The left side of a hanging boat sculpture, with a mirrored twin on the right, sets the spacing of three mechanism stations and gives the boat its line. From amidships, the centreline and shoulder height, its inner face must lie 96 mm out at y = 0, parallel to the keel, and 72.3 mm out at y = ±450, closing in by 3.3 degrees. It takes sleeves of 6 mm diameter at z = 80 and 95 amidships, and z = 82 and 99 at the ends. Belly panels take six M2.5 screws a bay, from y = ±115 to ±335 at z = 50. Nose brackets, with walls at 12 degrees to the keel, take M2.5 screws at y = ±773 and ±823, z = 84 fore and 98 aft. Frames and links pass beneath it up to z = 62 at each station. The hull may be 2,000 mm long. Twelve a year; no moulds.

A long, thin, gently curved side without a mould suits plywood: 4 mm sheet, cut flat by laser with every hole in it, bent hot over a form and varnished. The same blank bent the other way makes the twin.

The plan is straight where parts bolt on and curved only between. Inner radii are 600 and 1,800 mm; at the tighter one the surface strain is 2 / 602 = 0.33 %. The rail ends at y = ±905, where the 12-degree straights bring the two sides together.

The lower edge drops to z = 32 in the bays, which leaves 18 mm of wood below the panel screws' centres. Over each station it arches up to z = 69, 7 mm clear of the frames. The stern repeats the bow, 14 mm higher. Sleeve holes are 6.2 mm, so that the sleeves slip in.

The model, in OpenSCAD:

```openscad
// Left hull rail.

$fn = 96;
ARC_STEPS = 48;  // facets along each long arc

STATION = 450;  // from one pair of wings to the next
M2_5_CLEAR = 2.9;

// inner face amidships, and half the flat there
RAIL_T = 4;
RAIL_X = 96;
RAIL_FLAT = 22;

BAY_ANGLE = 3.3;
BAY_ROLL = 600;
BAY_RUN = 415;
BOW_ANGLE = 12;
BOW_ROLL = 1800;
BOW_GAP = 0.1;

RAIL_TOP = [[0, 104], [200, 104], [370, 107], [480, 109], [590, 109], [760, 105]];  // y, z: arcs through these, on to the tip
RAIL_TIP = [98, 86];  // top and bottom
STERN_LIFT = 14;  // the stern repeats the prow, so much higher
RAIL_RAKE = 12.5;  // slope of the lower edge at the bow

// lower edge in a bay, and over a station
RAIL_BELLY = 32;
RAIL_ARCH = 69;

RAIL_BAY = [100, 350];  // ends of the deep part of a bay
ARCH_RUN = 70;  // length of an arch's haunch

// the barb under the bow, and its haunch
RAIL_BARB = 612;
BARB_RUN = 90;

EDGE_R = 3;  // rounds the corners of the lower edge
EAR_SCREW_Z = [[80, 95], [82, 99]];  // at the middle station, and at the other two
RAIL_SLEEVE_HOLE = 6.2;
GUSSET_SCREWS = [82, 132];  // from the tip
GUSSET_SCREW_Z = 84;
SKIN_SCREWS = 6;
SKIN_SCREW_PITCH = 44;
SKIN_SCREW_Z = 50;
EAR_TOP = 105;

function polar(radius, degrees, centre = [0, 0]) =
    [centre.x + radius * cos(degrees), centre.y + radius * sin(degrees)];

// A place on the rail is x, y and its angle to the keel.
function roll(from, radius, angle) = [
    from.x - radius * (cos(from.z) - cos(angle)),
    from.y + radius * (sin(angle) - sin(from.z)),
    angle
];

function run(from, length) =
    [from.x - length * sin(from.z), from.y + length * cos(from.z), from.z];

// The inner face of the right rail from amidships aft, at the ends of each straight and roll.
FLAT_END = [RAIL_X, RAIL_FLAT, 0];
BAY_START = roll(FLAT_END, BAY_ROLL, BAY_ANGLE);
BAY_END = run(BAY_START, BAY_RUN);
BOW_START = roll(BAY_END, BOW_ROLL, BOW_ANGLE);
BOW_END = run(BOW_START, (BOW_START.x - BOW_GAP) / sin(BOW_ANGLE));
RAIL_PATH = [[RAIL_X, 0, 0], FLAT_END, BAY_START, BAY_END, BOW_START, BOW_END];
TIP_Y = BOW_END.y;

EAR_SCREWS = [for (y = [-STATION, 0, STATION], z = EAR_SCREW_Z[abs(y) / STATION]) [y, z]];
NOSE_SCREWS = [
    for (end = [[-1, 0], [1, STERN_LIFT]], back = GUSSET_SCREWS)
        [end[0] * (TIP_Y - back), GUSSET_SCREW_Z + end[1]]
];
BELLY_SCREWS = [
    for (end = [-1, 1], k = [0 : SKIN_SCREWS - 1])
        [end * ((RAIL_BAY[0] + RAIL_BAY[1]) / 2 + (k - (SKIN_SCREWS - 1) / 2) * SKIN_SCREW_PITCH), SKIN_SCREW_Z]
];

// Points from a towards b around a centre, short of b itself.
function arc(centre, a, b) =
    let (
        from = atan2(a.y - centre.y, a.x - centre.x),
        to = atan2(b.y - centre.y, b.x - centre.x)
    )
    [for (i = [0 : ARC_STEPS - 1]) polar(norm(a - centre), from + (to - from) * i / ARC_STEPS, centre)];

// Centre of the circle through three points.
function centre_of(p, q, r) =
    let (b = q - p, c = r - p, d = 2 * (b.x * c.y - b.y * c.x))
    p + [c.y * (b * b) - b.y * (c * c), b.x * (c * c) - c.x * (b * b)] / d;

// Centre of a haunch that leaves the arch level and falls to a lower point.
function haunch_centre(arch, low) =
    [arch.x, arch.y - (low - arch) * (low - arch) / (2 * (arch.y - low.y))];

// Half a rail seen from the side, past the tip: a sheer line above, an arch over each station below.
module rail_half(lift) {
    tip = TIP_Y + RAIL_T;
    start = RAIL_BAY[0];
    end = RAIL_BAY[1];
    barb = [RAIL_BARB, RAIL_TIP[1] + lift - (TIP_Y - RAIL_BARB) * tan(RAIL_RAKE)];
    top = [for (p = concat(RAIL_TOP, [[tip, RAIL_TIP[0]]])) [p.x, p.y + lift * pow(p.x / TIP_Y, 2)]];
    bottom = [tip, RAIL_TIP[1] + lift + (tip - TIP_Y) * tan(RAIL_RAKE)];
    barb_arch = [RAIL_BARB - BARB_RUN, RAIL_ARCH];
    end_arch = [end + ARCH_RUN, RAIL_ARCH];
    start_arch = [start - ARCH_RUN, RAIL_ARCH];
    end_belly = [end, RAIL_BELLY];
    start_belly = [start, RAIL_BELLY];

    polygon(concat(
        [for (k = [0, 2, 4]) each arc(centre_of(top[k], top[k + 1], top[k + 2]), top[k], top[k + 2])],
        [top[6], bottom],
        arc(haunch_centre(barb_arch, barb), barb, barb_arch),
        [barb_arch],
        arc(haunch_centre(end_arch, end_belly), end_arch, end_belly),
        [end_belly],
        arc(haunch_centre(start_arch, start_belly), start_belly, start_arch),
        [start_arch, [0, RAIL_ARCH]]
    ));
}

module rail_side() {
    offset(r = EDGE_R) offset(delta = -EDGE_R) {
        mirror([1, 0]) rail_half(0);
        rail_half(STERN_LIFT);
    }
}

// Half the rail seen from above.
module rail_plan_half() {
    path = concat(
        [RAIL_PATH[0]],
        [for (i = [0 : ARC_STEPS]) roll(FLAT_END, BAY_ROLL, BAY_ANGLE * i / ARC_STEPS)],
        [for (i = [0 : ARC_STEPS]) roll(BAY_END, BOW_ROLL, BAY_ANGLE + (BOW_ANGLE - BAY_ANGLE) * i / ARC_STEPS)],
        [BOW_END]
    );
    last = len(path) - 1;
    polygon(concat(
        [for (p = path) [p.x, p.y]],
        [for (i = [last : -1 : 0]) polar(RAIL_T, path[i].z, path[i])]
    ));
}

// A place on a straight of the right rail's inner face; its z axis points out of the hull.
module on_rail(y, z) {
    k = abs(y) <= FLAT_END.y ? 0 : abs(y) <= BAY_END.y ? 2 : 4;
    from = RAIL_PATH[k];
    translate([from.x - (abs(y) - from.y) * tan(from.z), y, z])
        rotate([0, 0, sign(y) * from.z])
            rotate([0, 90, 0])
                children();
}

module rail_holes(places, diameter) {
    for (at = places)
        on_rail(at[0], at[1])
            cylinder(d = diameter, h = 3 * RAIL_T, center = true);
}

module right_hull_rail() {
    difference() {
        intersection() {
            linear_extrude(2 * EAR_TOP) {
                rail_plan_half();
                mirror([0, 1]) rail_plan_half();
            }
            rotate([90, 0, 90]) linear_extrude(2 * RAIL_X) rail_side();
        }
        rail_holes(EAR_SCREWS, RAIL_SLEEVE_HOLE);
        rail_holes(concat(NOSE_SCREWS, BELLY_SCREWS), M2_5_CLEAR);
    }
}

mirror([1, 0, 0]) right_hull_rail();
```
